A series inductor is needed for the left-hand bay of a 13.56 MHz matching network, 300 a year.

- Inductance: 0.75 to 0.95 µH in free air.
- Current: 39 A rms, continuous, in moving air at up to about 50 °C.
- Two M4 screws, put in from below, hold it up against flat 12 mm spacers. The second is 55 mm to the left of the first and 122.5 mm behind it, at the same height.
- It hangs below the spacers. A capacitor's top lies 66.5 mm below their lower faces. Earthed walls stand 54 mm to the right and 82 mm to the left of the first screw.
- One end reaches 4.6 kV peak; keep at least 8 mm of air all round.
- The supports are ceramic, so the ends must meet them without side load.
- Surface losses matter more than section.

At 13.56 MHz the current uses only the outer 18 µm or so, so a tube carries as much as a solid bar. I wind 8 x 1 mm copper tube and silver it.

Seven turns at 25 mm mean radius and 17.5 mm pitch span exactly the 122.5 mm between the screws. Wheeler's formula gives 625 × 49/(25.4 × 1450) = 0.83 µH. The pitch leaves 9.5 mm between turns, for air and for about 500 V peak a turn. The radius is over three tube diameters, which the tube bends to without collapsing.

Both leads leave the top of the winding along tangents, one to each side. With the screws placed as they are, this makes the winding left-handed.

Each end is pressed flat, 12 mm wide and 2 mm thick, and pierced 4.5 mm for its screw. The flats close the tube, so a 2 mm hole near each end drains the plating bath.

The part in CadQuery (millimetres):

```python
"""Left coil.

As fitted, x points up, y to the right and z to the rear. The origin is on the winding's axis,
27.5 mm to the left of the first screw and 26 mm below the spacers' lower faces.
"""

from math import pi
import cadquery as cq

CLEAR = {2: 2.4, 2.5: 2.9, 3: 3.4, 4: 4.5, 5: 5.5, 6: 6.6}
COIL_R, COIL_TURNS, COIL_PITCH, TUBE_D, TUBE_WALL, COIL_FLAT = 25, 7, 17.5, 8, 1, 16  # 0.75 uH in its bay
COIL_REACH = 27.5
COIL_LEAD, COIL_VENT, COIL_VENT_AT = COIL_REACH + COIL_FLAT / 2, 2, 5  # the vents drain the plating bath
X = cq.Vector(1, 0, 0)
Y = cq.Vector(0, 1, 0)


def make_right_coil():
    """Tube wound about z; both leads end flattened and pierced."""
    flat_width, taper, blend = pi * (TUBE_D - TUBE_WALL) / 2 + TUBE_WALL, 1.2 * TUBE_D, 1.5
    winding = cq.Wire.makeHelix(COIL_PITCH, COIL_TURNS * COIL_PITCH, COIL_R).Edges()[0]
    leads, ends = [], []
    for k, way in ((0, -1), (1, 1)):
        start = winding.positionAt(k)
        knee = start + winding.tangentAt(k) * (way * blend)
        tip = knee + Y * (way * (COIL_LEAD - COIL_FLAT - taper - blend))
        leads.append([start, knee, tip])
        ends.append(cq.Plane(tip, X, Y * way))
    path = cq.Wire.assembleEdges(
        [cq.Edge.makeBezier(leads[0][::-1]), winding, cq.Edge.makeBezier(leads[1])]
    )
    coil = (
        cq.Workplane(ends[0])
        .circle(TUBE_D / 2)
        .circle(TUBE_D / 2 - TUBE_WALL)
        .sweep(path, transition="transformed")
    )

    half = flat_width / 2 - TUBE_WALL
    for end in ends:
        tube = cq.Workplane(end).circle(TUBE_D / 2)
        flat = (
            cq.Workplane(end)
            .workplane(offset=taper)
            .moveTo(TUBE_WALL, -half)
            .lineTo(TUBE_WALL, half)
            .threePointArc((0, half + TUBE_WALL), (-TUBE_WALL, half))
            .lineTo(-TUBE_WALL, -half)
            .threePointArc((0, -half - TUBE_WALL), (TUBE_WALL, -half))
            .close()
        )
        coil = coil.union(cq.Workplane(obj=cq.Solid.makeLoft([tube.val(), flat.val()])))
        coil = coil.union(flat.extrude(COIL_FLAT))

    for diameter, along in ((CLEAR[4], taper + COIL_FLAT / 2), (COIL_VENT, -COIL_VENT_AT)):
        for end in ends:
            coil = coil.cut(
                cq.Workplane("YZ", origin=end.toWorldCoords((0, 0, along)))
                .circle(diameter / 2)
                .extrude(TUBE_D, both=True)
            )
    return coil


result = make_right_coil().mirror("XZ")
```
